Elbow housing of a coating robot, 300 a year. It hangs 700 mm out, so weight counts. Datum: elbow axis along y, forearm toward -x, z up.

- Reducer: Ø145 flange on a seat at y 91, Ø124 pilot, sixteen M6 on 135. The upper arm passes at y 126.
- Its motor: 80 square, 150 long, face at y 47 toward -y, Ø70 pilot, four M6 on 90.
- Forearm unit: flat at x -90, centre z 50. M6 at 65 up, ±42 across, and on a 146 circle ±60, ±112, ±158° from up; Ø6 dowels at ±90°. Its motor, 60 square, reaches x 33 at z 107.
- Stop pads, radius 98 to 121, y 109 to 123, meet you at 93.5° forward and 63.5° back from upright, 8 mm off those lines.
- Inside: wiring strip, two M4 50 apart. Outside: M32 cable entry (+y), hose clamp (M6, top).

Peak torque 412 N m. Powder outside. Lids will follow your openings.

Weight at 700 mm and a closed, crowded shape call for a thin cored casting: A356, sand cast and heat treated to T6, then milled from five sides. At 300 a year a pattern pays and a die doesn't.

The walls round the outline are cast 7 mm thick, and the +y side is 9 mm. The back is then milled flat at x 85, which takes up to 3.5 mm off it and leaves as little as 3.5 mm above and below the thick rim of its opening. The top rises to about 149 mm, which leaves some 5 mm over the forearm's motor. Metal is thick only where it works: 19 mm behind the forearm's flat, because its M6 holes are drilled 15 deep, and a full barrel round the reducer.

The whole -y side is open, so the elbow's motor comes straight out. A second opening at the back reaches the wiring.

Two cast lugs overhang the sides to meet the stop pads. Each takes 412 / 0.1095 = 3,760 N. The barrel ends at y 122, 4 mm short of the arm.

The model, in build123d:

```python
"""Elbow."""

import math
from collections import namedtuple
from functools import cache
from build123d import *

FOREARM_OFFSET = 50
J3_FOLD = 70
J3_BACK = 100
OVERRUN = 2.5
DRAFT = 1.2
STOCK = 2.5
SKIM = 1.6
LEAD_IN = 0.5
SHAFT_PRESS = 0.02
MARK_W, MARK_DEPTH = 2, 1.5  # the two zero marks of an axis lie in line, and take one gauge key
PITCH = {3: 0.5, 4: 0.7, 5: 0.8, 6: 1, 8: 1.25, 10: 1.5, 12: 1.75, 16: 2}
TAP_DRILL = {3: 2.5, 4: 3.3, 5: 4.2, 6: 5, 8: 6.8, 10: 8.5, 12: 10.2}
GLAND_THREAD, GLAND_PITCH, GLAND_SPOT = 32, 1.5, 44
Plug = namedtuple("Plug", "thread pitch length collar key ring spot")  # DIN 908, on a DIN 7603 ring
PORT = Plug(10, 1, 8, 14, 5, (10.2, 14, 1), 22)
EARTH_THREAD = 9
Motor = namedtuple("Motor", "name frame length pilot circle screw shaft reach key grams")
J3_MOTOR = Motor("AC servo motor 750 W 220 V 2.4 N m 3000 rpm, frame 80", 80, 150, 70, 90, 6, 19, 40, 6, 3000)
Reducer = namedtuple("Reducer", "name ratio od flange circle count screw body back front out face out_circle out_count out_screw bore")
J3_GEAR = Reducer("cycloidal reducer size 20E, 121 to 1, 167 N m", 121, 145, 20, 135, 16, 6, 124, -15, 33, 105, 45, 78, 6, 10, 33)
BARREL_END = 122
COVER_FLANGE = 7
COVER_LAND = 14
J3_MOTOR_Y = 47
J3_OUTLET_Y = 58
OUTLET_RIB = 28
SIDE_MARK = 40
ARM_Y = 126
ARM_RECESS = 10
STOP_HALF = 14
ARM_BOSS = 22
ELBOW_R, ELBOW_TOP, ELBOW_CORNER, ELBOW_NEAR, ELBOW_FAR, ELBOW_WALL = 87, 148, 22, 98, 88, 7
ELBOW_SIDE = [(0, 0, ELBOW_R), (ELBOW_R - ELBOW_CORNER, ELBOW_TOP - ELBOW_CORNER, ELBOW_CORNER), (ELBOW_CORNER - ELBOW_R, ELBOW_TOP - ELBOW_CORNER, ELBOW_CORNER)]
ELBOW_SCREWS = [(0, -79), (72, -33), (79, 55), (75, 136), (0, 140)]
HATCH_X, HATCH_Z, HATCH_W, HATCH_H = 85, 72, 124, 100
ELBOW_GLAND, ELBOW_BLOCK, EAR_Y, EAR_T, ELBOW_CLIP = (48, 114), (2, 114), -62, 14, (-12, 47)
ELBOW_CLAMP, ELBOW_PAD, CLAMP_TURN = (45, 36, 151), (62, 10, 72), 30  # a hose clamp on top; its pad's length and reach to the near and far side; how far it points to the far side
ELBOW_LUG = [(70, 12, 4), (118, 12, 4), (118, 24, 4), (58, 50, 4)]  # its flank lies a stop pad's thickness off x
SLEEVE_Z = 90
SLEEVE_R = 83
SLEEVE_CIRCLE = 146
SLEEVE_HUMP, HUMP_BOLT = [(0, 0, SLEEVE_R - 1), (84, -27, 15), (84, 27, 15)], (65, 42)
SLEEVE_WINDOW = [(0, 0, 59), (45, -45, 11), (HUMP_BOLT[0], -HUMP_BOLT[1], -6.5), (82, -26, 9), (82, 26, 9), (*HUMP_BOLT, -6.5), (45, 45, 11)]
UP, DOWN = (Align.CENTER, Align.CENTER, Align.MIN), (Align.CENTER, Align.CENTER, Align.MAX)


def polar(r, angle):
    return r * math.cos(math.radians(angle)), r * math.sin(math.radians(angle))


def outline(circles, grow=0):
    """A face bounded by arcs of the circles (x, y, r) and their tangents, anticlockwise; a negative r is a hollow."""
    rounds = [(Vector(x, y), r + grow) for x, y, r in circles]
    pairs = list(zip(rounds, rounds[1:] + rounds[:1]))
    normals = [math.atan2((b - a).Y, (b - a).X) - math.acos((r - s) / (b - a).length) for (a, r), (b, s) in pairs]
    on = lambda centre, r, angle: centre + Vector(math.cos(angle), math.sin(angle)) * r
    edges = []
    for k, ((a, r), (b, s)) in enumerate(pairs):
        came, goes = normals[k - 1], normals[k]
        sweep = (goes - came) % math.tau if r > 0 else -((came - goes) % math.tau)
        edges += [Edge.make_three_point_arc(on(a, r, came), on(a, r, came + sweep / 2), on(a, r, goes)), Edge.make_line(on(a, r, goes), on(b, s, goes))]
    return Face(Wire(edges))


def oblong(w, h, r, x=0, y=0):
    return [(x + i * (w / 2 - r), y + j * (h / 2 - r), r) for i, j in ((-1, -1), (1, -1), (1, 1), (-1, 1))]


def side(y):
    """The plane for a side outline (x, z) at that y; it looks toward -y."""
    return Plane.XZ.offset(-y)


def near(x, y, z):
    return Pos(x, y, z) * Rot(90, 0, 0)


def far(x, y, z):
    return Pos(x, y, z) * Rot(-90, 0, 0)


def facing_x(x, y, z):
    return Plane((x, y, z), (0, 1, 0), (1, 0, 0)).location


def radial(y, angle):
    """A place on a level axis that looks toward +y; its x points this many degrees back from upright."""
    return Rot(0, angle - 90, 0) * far(0, y, 0)


def ring(place, circle, count, start=0):
    return [place * Pos(*polar(circle / 2, start + 360 * k / count)) for k in range(count)]


def spots(place, points):
    return [place * Pos(x, y) for x, y in points]


def lifted(places, height):
    return [place * Pos(0, 0, height) for place in places]


def turned(profile):
    """A solid of revolution about z from its half section (r, z)."""
    with BuildPart() as part:
        with BuildSketch(Plane.XZ):
            Polygon(*profile, align=None)
        revolve(axis=Axis.Z)
    return part.part


def drafted(circles, to_near, to_far, grow=0, edge=0, parting=0):
    """A side outline drawn out along y, with draft both ways from its parting and rounded end edges."""
    with BuildPart() as part:
        extrude(side(parting) * outline(circles, grow), amount=to_far, taper=DRAFT)
        mirror(about=side(parting), mode=Mode.REPLACE)
        extrude(side(parting) * outline(circles, grow), amount=to_near, taper=DRAFT)
        if edge:
            ends = part.edges().group_by(Axis.Y)
            fillet(ends[0] + ends[-1], edge)
    return part.part


def boss(place, d, height):
    """A cast boss that stands on the place, with draft."""
    with Locations(place):
        Cone(d / 2, d / 2 - height * math.tan(math.radians(2)), height, align=UP)


def face_off(place, w, h):
    """Takes off all that stands above the place, over w x h."""
    with Locations(place):
        Box(w, h, 40, align=UP, mode=Mode.SUBTRACT)


Holes = namedtuple("Holes", "name places d depth thread pitch thread_depth sink sink_depth reamed rise", defaults=(0, 0, 0, 0, 0, False, 0))
Seat = namedtuple("Seat", "name place d depth cored rise lead", defaults=(0, 0, 0))
Mark = namedtuple("Mark", "name place length rise", defaults=(0,))


def tapped(name, places, m, depth, through=False, **more):
    return Holes(name, places, TAP_DRILL[m], depth + (0 if through else 3 * PITCH[m]), m, PITCH[m], depth, **more)


def plug_hole(name, place, depth, sunk, rise=0, plug=PORT):
    return Holes(name, [place], plug.thread - plug.pitch, depth, plug.thread, plug.pitch, min(sunk + plug.length + 2, depth), sink=plug.spot * bool(sunk), sink_depth=sunk, rise=rise)


def machine(features):
    """Cuts holes and seats into the part being built."""
    for f in features:
        if isinstance(f, Mark):
            with BuildSketch(f.place * Pos(f.length / 2, 0, f.rise)) as slot:
                SlotCenterToCenter(f.length, MARK_W)
            extrude(slot.sketch, amount=-MARK_DEPTH - f.rise, mode=Mode.SUBTRACT)
            continue
        if isinstance(f, Seat):
            with Locations(f.place * Pos(0, 0, f.rise)):
                Cylinder(f.d / 2, f.depth + f.rise, align=DOWN, mode=Mode.SUBTRACT)
            if f.lead:
                with Locations(f.place):
                    Cone(f.d / 2, f.d / 2 + f.lead, f.lead, align=DOWN, mode=Mode.SUBTRACT)
            continue
        for d, depth in ((f.sink, f.sink_depth), (f.thread, f.thread_depth), (f.d, f.depth * (f.depth > f.thread_depth))):
            if d and depth:
                with Locations(*lifted(f.places, f.rise)):
                    Cylinder(d / 2, depth + f.rise, align=DOWN, mode=Mode.SUBTRACT)


ALONG = Pos(0, 0, FOREARM_OFFSET) * Rot(0, -90, 0)  # in the elbow: z along the forearm, x up
Cover = namedtuple("Cover", "rim land points screw flange sunk")
ELBOW_LID = Cover(ELBOW_SIDE, COVER_LAND, sorted({(x * s, y) for x, y in ELBOW_SCREWS for s in (1, -1)}), 5, COVER_FLANGE, 3)
BLOCK_HOLES = [(-25, 0), (25, 0)]
OUTPUT_Y = ARM_Y + ARM_RECESS
J3_SEAT_Y = OUTPUT_Y - J3_GEAR.face


def drive_cuts(x, z, gear, seat_y, motor, motor_y):
    """The seats of a cycloidal reducer, from the far side, and of its motor, from the near side."""
    pilot_end = seat_y + gear.back - 2
    return [
        Seat("flange room", far(x, BARREL_END, z), gear.od + 2, BARREL_END - seat_y, gear.od - 6, lead=1),
        Seat("reducer pilot", far(x, seat_y, z), gear.body, seat_y - pilot_end, gear.body - 8, rise=3, lead=1),
        Seat("grease room", far(x, pilot_end, z), gear.out + 6, 9, motor.pilot - 8, rise=3),
        Seat("motor face", near(x, motor_y, z), round(1.34 * motor.frame), 0, motor.pilot - 8, rise=STOCK + 1),
        Seat("motor pilot", near(x, motor_y, z), motor.pilot, pilot_end - 8 - motor_y, motor.pilot - 8, lead=LEAD_IN),
        tapped("reducer bolts", ring(far(x, seat_y, z), gear.circle, gear.count), gear.screw, 2 * gear.screw + 3),
        tapped("motor screws", ring(near(x, motor_y, z), motor.circle, 4, 45), motor.screw, 2 * motor.screw),
        tapped("earth screw", [near(x, motor_y, z + motor.frame / 2 + 7)], 4, EARTH_THREAD),
    ]


def drive_room(x, z, gear, seat_y, motor, motor_y):
    """The part of a core that leaves those seats their stock, with its print."""
    steps = [(motor.pilot / 2 - 3, motor_y - 10), (motor.pilot / 2 - 3, seat_y + gear.back + 1), (gear.body / 2 - 3, seat_y + gear.back + 1), (gear.body / 2 - 3, seat_y + 3),
             (gear.od / 2 - 2, seat_y + 3), (gear.od / 2 - 2, BARREL_END + STOCK), (gear.od / 2 - 4, BARREL_END + 35)]
    return far(x, 0, z) * turned([(0, steps[0][1]), *steps, (0, steps[-1][1])])


def drive_boss(x, z, gear, seat_y, motor, motor_y, radius, outlet):
    """The metal round those seats, inside a housing, and the rib that the grease outlet is drilled through."""
    back = seat_y - 2 * gear.screw - 12
    with BuildPart() as part:
        add(far(x, 0, z) * turned([(0, motor_y - STOCK), (motor.circle / 2 + 11, motor_y - STOCK), (motor.circle / 2 + 20, back), (radius, back + 2), (radius, BARREL_END), (0, BARREL_END)]))
        extrude(outlet * Pos(0, 0, 3) * outline(oblong(OUTLET_RIB - 4, OUTLET_RIB, 6)), amount=motor.circle / 2 - radius)
    return part.part


def gland_hole(place, depth):
    return Holes("gland", [place], GLAND_THREAD - GLAND_PITCH, depth, GLAND_THREAD, GLAND_PITCH, depth, sink=GLAND_SPOT, sink_depth=SKIM, rise=1)


J3_DRIVE = (0, 0, J3_GEAR, J3_SEAT_Y, J3_MOTOR, J3_MOTOR_Y)
ELBOW_FACE = near(0, -ELBOW_NEAR, 0)
SLEEVE_FACE = ALONG * Pos(0, 0, SLEEVE_Z)
HATCH = facing_x(HATCH_X, 0, HATCH_Z)
HATCH_SCREWS = [(i * (HATCH_W / 2 - 6), j * (HATCH_H / 2 - 10)) for i in (-1, 1) for j in (-1, 0, 1)]
HATCH_OPENING = [(-38, -26, 12), (0, -27, 12), (38, -26, 12), (38, 26, 12), (0, 27, 12), (-38, 26, 12)]
SLEEVE_BOLTS = [(x, s * y) for x, y in (HUMP_BOLT, *(polar(SLEEVE_CIRCLE / 2, angle) for angle in (60, 112, 158))) for s in (1, -1)]
SLEEVE_DOWELS = [polar(SLEEVE_CIRCLE / 2, angle) for angle in (90, 270)]
J3_OUTLET, ELBOW_EARS = facing_x(HATCH_X, J3_OUTLET_Y, 0), spots(near(ELBOW_BLOCK[0], EAR_Y - SKIM, ELBOW_BLOCK[1]), BLOCK_HOLES)
J3_LUGS = [(J3_FOLD + OVERRUN + STOP_HALF - 180, 1), (180 - STOP_HALF - J3_BACK - OVERRUN, -1)]  # each flank's angle from upright, and the side that its lug lies on
ELBOW_FACED = ELBOW_FAR - 3  # the seats of sleeve and hatch end short of the lugs
ELBOW_CLAMP_PLACE = Pos(*ELBOW_CLAMP) * Rot(0, 0, CLAMP_TURN - 90)
ELBOW_CUTS = drive_cuts(*J3_DRIVE) + [
    tapped("cover screws", spots(ELBOW_FACE, ELBOW_LID.points), ELBOW_LID.screw, 9),
    tapped("sleeve bolts", spots(SLEEVE_FACE, SLEEVE_BOLTS), 6, 12),
    Holes("sleeve dowels", spots(SLEEVE_FACE, SLEEVE_DOWELS), 6 - SHAFT_PRESS, 9, reamed=True),
    tapped("hatch screws", spots(HATCH, HATCH_SCREWS), 4, 8),
    gland_hole(far(ELBOW_GLAND[0], ELBOW_FAR, ELBOW_GLAND[1]), ELBOW_WALL + 3),
    tapped("junction screws", ELBOW_EARS, 4, EAR_T + SKIM, through=True, sink=16, sink_depth=SKIM),
    tapped("clip post", [near(ELBOW_CLIP[0], J3_MOTOR_Y, ELBOW_CLIP[1])], 4, 8),
    tapped("clamp screw", [ELBOW_CLAMP_PLACE], 6, 12),
    plug_hole("J3 outlet", J3_OUTLET, HATCH_X - J3_MOTOR.pilot / 2 + 1, 4),
    Mark("J3 zero", radial(BARREL_END, 180 - SIDE_MARK) * Pos(ELBOW_R - 9, 0), 9),
]


def lug_outline(hand):
    return [(x, hand * y, r) for x, y, r in ELBOW_LUG[::hand]]


@cache
def elbow_blank():
    body = drafted(ELBOW_SIDE, ELBOW_NEAR + STOCK, ELBOW_FAR, 1.5)
    with BuildPart() as blank:
        add(body)
        fillet(blank.edges().group_by(Axis.Y)[-1], 6)
        boss(far(0, ELBOW_FAR - 10, 0), 2 * ELBOW_R - 4, BARREL_END + STOCK - ELBOW_FAR + 10)
        pad = extrude(ALONG * Pos(0, 0, 50) * outline(SLEEVE_HUMP, 0.5), amount=60, mode=Mode.PRIVATE)
        add(pad & drafted(oblong(2 * (SLEEVE_Z + 4), 400, 10), 100, 100))
        (x, _, z), (length, to_near, to_far) = ELBOW_CLAMP, ELBOW_PAD
        add(drafted(oblong(length, 11, 3, x, z - 2), to_near, to_far))
        for angle, hand in J3_LUGS:  # they meet the J3 stop, and overhang the sides
            lug = extrude(radial(ELBOW_FAR - 10, angle) * outline(lug_outline(hand), 0.8), amount=BARREL_END + STOCK - ELBOW_FAR + 10, taper=DRAFT, mode=Mode.PRIVATE)
            add(lug & body)
            add(split(lug, side(ELBOW_FAR), keep=Keep.BOTTOM, mode=Mode.PRIVATE))
    return blank.part


@cache
def elbow_room():
    with BuildPart() as room:
        add(drafted(ELBOW_SIDE, ELBOW_NEAR - 16, ELBOW_FAR - ELBOW_WALL - 2, 1.5 - ELBOW_WALL, edge=5))
        add(drive_boss(*J3_DRIVE, ELBOW_R, J3_OUTLET), mode=Mode.SUBTRACT)
        for ear in ELBOW_EARS:  # they carry the junction block
            extrude(ear * Pos(0, 0, -SKIM - 2) * outline([(0, 0, 7), (0, ELBOW_TOP - ELBOW_BLOCK[1], 10)]), amount=2 - EAR_T, mode=Mode.SUBTRACT)
            with Locations(ear):
                Cylinder(6.5, SKIM + 2, align=DOWN, mode=Mode.SUBTRACT)
        with Locations(ELBOW_CLAMP_PLACE):
            Cone(7, 11.5, ARM_BOSS, align=DOWN, mode=Mode.SUBTRACT)
        extrude(ALONG * Pos(0, 0, SLEEVE_Z - 19) * outline(SLEEVE_HUMP, 4), amount=30, mode=Mode.SUBTRACT)
        extrude(HATCH * Pos(0, 0, -14) * outline(oblong(HATCH_W + 4, HATCH_H + 4, 8)), amount=20, mode=Mode.SUBTRACT)
        extrude(side(20 - ELBOW_NEAR) * outline(ELBOW_SIDE, -16.5), amount=55, taper=2)
        front = extrude(ALONG * Pos(0, 0, SLEEVE_Z - 25) * outline(SLEEVE_WINDOW), amount=70, mode=Mode.PRIVATE)
        back = extrude(HATCH * Pos(0, 0, -20) * outline(HATCH_OPENING), amount=60, mode=Mode.PRIVATE)
        add((front + back) & drafted(oblong(2 * SLEEVE_Z + 60, 400, 10), 100, 100))
        add(drive_room(*J3_DRIVE))
    return room.part


with BuildPart() as elbow:
    add(elbow_blank())
    add(elbow_room(), mode=Mode.SUBTRACT)
    face_off(ELBOW_FACE, 400, 400)
    face_off(far(0, BARREL_END, 0), 300, 300)
    face_off(SLEEVE_FACE * Pos(0, ELBOW_FACED - 150), 300, 300)
    face_off(HATCH * Pos(ELBOW_FACED - 150, 0), 300, 400)
    face_off(ELBOW_CLAMP_PLACE, 200, 200)
    machine(ELBOW_CUTS)

result = elbow.part
```
